A flange gearmotor drives a tool changer's cam box through a bevel pinion. This part stands between motor and box and holds the pinion's bearing sleeve. Distances count from the box's face.

- Box: Ø58 bore, 15 deep, with oil splashing behind it; four M8 threads at ±22 × ±58 mm. The face is about 90 × 145 mm.
- Motor, 14.5 kg: flange Ø160 at 86 mm, spigot Ø110 × 3.5, four M8 threads on Ø130 that open towards the box.
- Bearing sleeve: Ø79.97, from 4 to 61 mm. It slides 2 mm each way and is then locked at 32 mm.
- Pinion and shaft, up to Ø46 ahead of the sleeve, go in from the motor's side.
- Load: 27.6 N m on a 16.8 mm tooth radius gives 1.64 kN, 68 mm inside the box, so 112 N m on the joint.
- 600 a year.

Motor, sleeve and box must share one axis, so this is a flanged tube with all three fits turned on it.

- **Box end:** a Ø57.97 spigot, 10 mm long, with an O-ring groove against the oil. Its Ø50 opening lets the Ø46 shaft through. The flange is 92 × 142 mm, to suit the box's narrow face.
- **Middle:** a Ø80 bore for the sleeve, and a radial M8 thread at 32 mm for the screw that locks it.
- **Motor end:** a Ø160 flange with a 4 mm deep recess for the spigot. The motor's threads open towards the box, so its screws go in from between the flanges. These are 12 mm thick and leave 62 mm for screw and spanner.

The waist is Ø98 outside, a 9 mm wall. The full 112 N m would put only 112,000 / 51,400 = 2.2 MPa on it, so grey iron is ample. It is sand cast lying down round one core, then turned at both ends.

CAD program (build123d, mm):

```python
"""Motor mount."""

import math
from build123d import *

DRAFT = 1.5
ROOT_R = 3
CASE_X0 = -102
CAM_Z = 150
MOUNT_D = 58
FIT = 0.03
PINION_Y = 291
MOTOR_X = -188
SLEEVE_TRAVEL = 2
MOTOR_FLANGE_D, MOTOR_SPIGOT_D, MOTOR_SCREW_R = 160, 110, 65  # IEC flange 160
RIGHT = (1, 0, 0)
LEFT = (-1, 0, 0)
BACK = (0, 1, 0)


def place(x, y, z, way):
    """A place whose own z axis points the given way."""
    return Location(Plane((x, y, z), BACK if way[0] else RIGHT, way))


def polar(r, angle, about=(0, 0)):
    return about[0] + r * math.cos(math.radians(angle)), about[1] + r * math.sin(math.radians(angle))


def circle_of(centre, r, count, start=0, z=0):
    return [centre * Pos(*polar(r, start + 360 / count * k), z) for k in range(count)]


def radial(r, angle, z=0):
    """A place on a cylinder about z, its own z axis pointing outward."""
    return Rot(0, 0, angle) * place(r, 0, z, RIGHT)


def seen_from(origin, places):
    return [origin.inverse() * p for p in places]


MOUNT_AT = place(CASE_X0, PINION_Y, CAM_Z, LEFT)
MOUNT_SCREWS = [Pos(x, y, 12) for x in (-22, 22) for y in (-58, 58)]
MOUNT_SET_SCREW = radial(50, 90, 30 + SLEEVE_TRAVEL)
MOTOR_AT = place(MOTOR_X, PINION_Y, CAM_Z, RIGHT)
MOTOR_SCREWS = circle_of(MOTOR_AT, MOTOR_SCREW_R, 4, 45, 12)
CUT = Mode.SUBTRACT
ON_BASE = (Align.CENTER, Align.CENTER, Align.MIN)
FACING = Plane.XZ  # sketches in x and z, as seen from -y
SIDE = Plane.YZ  # sketches in y and z, as seen from +x


def boss(d, z0, z1, places=(Pos(),), mode=Mode.ADD):
    """A round boss from z0 to z1 along the axis of each place."""
    with Locations(*[p * Pos(0, 0, z0) for p in places]):
        Cylinder(d / 2, z1 - z0, align=ON_BASE, mode=mode)


def bore(d, z0, z1, places=(Pos(),)):
    boss(d, z0, z1, places, CUT)


def outline(points, radius=0):
    """A sketch through corners (u, v) or (u, v, radius)."""
    with BuildSketch(mode=Mode.PRIVATE) as sketch:
        with BuildLine():
            Polyline(*[p[:2] for p in points], close=True)
        make_face()
        for p in points:
            if r := p[2] if len(p) > 2 else radius:
                fillet(sketch.vertices().sort_by_distance((*p[:2], 0))[0], r)
    return sketch.sketch


def oblong(u0, u1, v0, v1, radius=0):
    return outline([(u0, v0), (u1, v0), (u1, v1), (u0, v1)], radius)


def slab(sketch, start, end, plane=Plane.XY, mode=Mode.ADD):
    """Extrudes a sketch between two values of z, or of y on FACING, or of x on SIDE."""
    way = Vector(*[abs(v) for v in plane.z_dir])
    extrude(Pos(way * start) * (plane * sketch), end - start, dir=way, mode=mode)


def turned(points, mode=Mode.ADD, at=Pos()):
    """Revolves an outline of (diameter, z) about z."""
    revolve(at * (FACING * outline([(p[0] / 2, *p[1:]) for p in points])), Axis.Z.located(at), mode=mode)


def stepped(start, steps, lead=0.5):
    """A shaft from z = start through steps of (diameter, z where it ends), both ends chamfered."""
    points, z = [], start
    for d, end in steps:
        points, z = points + [(d, z), (d, end)], end
    first, last = steps[0][0], steps[-1][0]
    turned([(0, start), (first - 2 * lead, start), (first, start + lead), *points[1:-1], (last, z - lead), (last - 2 * lead, z), (0, z)])


def neck(root, z0, z1, radius=0):
    """A groove round a shaft or spigot, here for the O-ring."""
    turned([(root, z0, radius), (root + 6, z0), (root + 6, z1), (root, z1, radius)], CUT)


def drafted(sketch, start, end, plane=Plane.XY, mode=Mode.ADD, draft=DRAFT, edge=0):
    """Like slab, but it narrows from start to end, where its edge may be rounded."""
    way = Vector(*[abs(v) for v in plane.z_dir])
    for face in (Pos(way * start) * (plane * sketch)).faces():
        prism = Solid.extrude(face, way * (end - start))
        walls = [wall for wall in prism.faces() if abs(wall.normal_at().dot(way)) < 0.5]
        prism = prism.draft(walls, Plane(way * start, z_dir=way * (end - start)), draft)
        tip = prism.faces().sort_by(Axis((0, 0, 0), way * (end - start)))[-1]
        add(prism.fillet(edge, tip.edges()) if edge else prism, mode=mode)


MOUNT_O_RING = (55, -6.5, -3.8)
MOUNT_L, MOUNT_WAIST = CASE_X0 - MOTOR_X, 104  # the flanges' backs are turned down to the waist


def motor_mount_casting():
    """Without its core. The flask parts at x = 0."""
    back, face = MOUNT_L - 14.5, MOUNT_L + 2.5
    with BuildPart() as mount:
        slab(outline([(-84, back), (0, back - 2), (84, back), (84, face), (0, face + 2), (-84, face)]), -84, 84, FACING)
        boss(166, 0, 2 * MOUNT_L, mode=Mode.INTERSECT)
        turned([(0, -15), (64, -12.5), (64, -4.8, ROOT_R), (110, -2.5), (110, 14.5), (98, 17, ROOT_R), (98, back - 2.5, ROOT_R), (112, back),
                (0, MOUNT_L)])
        for side in (-1, 1):
            drafted(oblong(-71, 71, -4.5, 16.5, 3), 0, 46 * side, SIDE)
    return mount.part


with BuildPart() as mount:
    add(motor_mount_casting())
    with BuildPart(mode=Mode.INTERSECT):
        stepped(-10, [(MOUNT_D - FIT, 0), (180, 12), (MOUNT_WAIST, MOUNT_L - 12), (MOTOR_FLANGE_D, MOUNT_L)], 1)
    neck(*MOUNT_O_RING)
    bore(50, -10, 5)
    bore(80, 2, MOUNT_L)
    bore(MOTOR_SPIGOT_D, MOUNT_L - 4, MOUNT_L)  # IEC flange 160
    bore(9, -12, 0, MOUNT_SCREWS + seen_from(MOUNT_AT, MOTOR_SCREWS))
    bore(8, -12, 0, [MOUNT_SET_SCREW])

result = mount.part
```
